Two of these levers, facing each other on one pin, work the blades of hand snips. That makes 100,000 a year; one part should serve both sides.

Datum: common pin axis; x toward the hand, y away from the partner, z = 0 the lever's middle. Closed position.
- Common pin: 5.4 mm, 15.1 mm long for both levers, whose middles lie 2.1 mm apart. Leave 6.5 mm free between them for a spring.
- Blade pin: 5.4 mm, at (28.5, 10), through a tang 8.8 mm thick.
- Opening stops on a tang face at x = 24.9, y from 19 up.
- Closing stops on a face through (26.9, -1.4) that rises 10.3° toward the hand.
- A 2 mm spring wire presses outward from inside at x = 110 with 8 N.
- The hand pushes with 300 N at x = 120, through a grip pressed on from behind.
- Damp outdoor use.

A U-channel in 2 mm S355 sheet, cold-forming grade, gives two walls to straddle the tang and a closed back for the hand's push. At 13 mm outside it leaves 9 mm inside, 0.1 mm a side on the tang.

With the middles 2.1 mm apart, the ears of two identical levers pass each other with 0.1 mm between them. They fill the 15.1 mm pin and leave 6.9 mm for the spring.

The back starts at x = 25, and its front edge is the opening stop. The walls' inner edge slopes to land flat on the closing stop.

Behind the ears the channel narrows to a round-backed tail that ends at 154.5 mm, which a grip can slide over. Bending peaks near x = 72: 300 × 48 N mm on about 570 mm⁴ is 155 MPa.

The outline is blanked complete and pressed with inside bends of at least one thickness. The 5.6 mm holes are then pierced through both walls in line, and the part is zinc plated.

The part in CadQuery (millimetres):

```python
"""Handle."""

import cadquery as cq

EAR_HOLE = (28.5, 10)
SHEET, WIDTH, PIN_HOLE, BACK_START, TAIL_END = 2, 13, 5.6, 25, 154.5
SPRING_SEAT = (110, 17.8, 10, 4.9)
CHANNEL = [(-10, 25, WIDTH, 4), (56, 19, WIDTH, 4), (72, 18.5, 10.8, 5.3), SPRING_SEAT, (130, 15.6, 9.6, 4.7), (TAIL_END + 3, 14.4, 9, 4.3)]
INNER_EDGE = [(TAIL_END, 9.8, 1), (130, 9.2, 40), (110, 8.5, 40), (72, 7, 40), (56, 4.1, 40), (-7, -7.7, 6)]  # closing stop, against the other handle's tang
SIDE = [*INNER_EDGE, (-7.5, 6, 8), (BACK_START, 18.5, 1), (BACK_START, 26, 0), (TAIL_END, 26, 0)]


def outline(corners):
    points = [(x, y) for x, y, _ in corners]
    sketch = cq.Sketch().polygon([*points, points[0]])
    for x, y, radius in corners:
        if radius > 0:
            sketch = sketch.reset().vertices(cq.NearestToPointSelector((x, y, 0))).fillet(radius)
    return sketch.reset()


def channel(inset):
    """The round-backed form of the handle, so far inside its outer face."""
    sections = [
        cq.Sketch()
        .rect(50, width - 2 * inset)
        .vertices()
        .fillet(radius - inset)
        .reset()
        .moved(cq.Location(cq.Vector(back - inset - 25, 0, x)))
        for x, back, width, radius in CHANNEL
    ]
    return cq.Workplane("YZ").placeSketch(*sections).loft(ruled=True)


side = cq.Workplane("XY").placeSketch(outline(SIDE)).extrude(WIDTH, both=True)
pins = cq.Workplane("XY").pushPoints([(0, 0), EAR_HOLE]).circle(PIN_HOLE / 2).extrude(WIDTH, both=True)

handle = channel(0).cut(channel(SHEET)).intersect(side).cut(pins)

result = handle
```
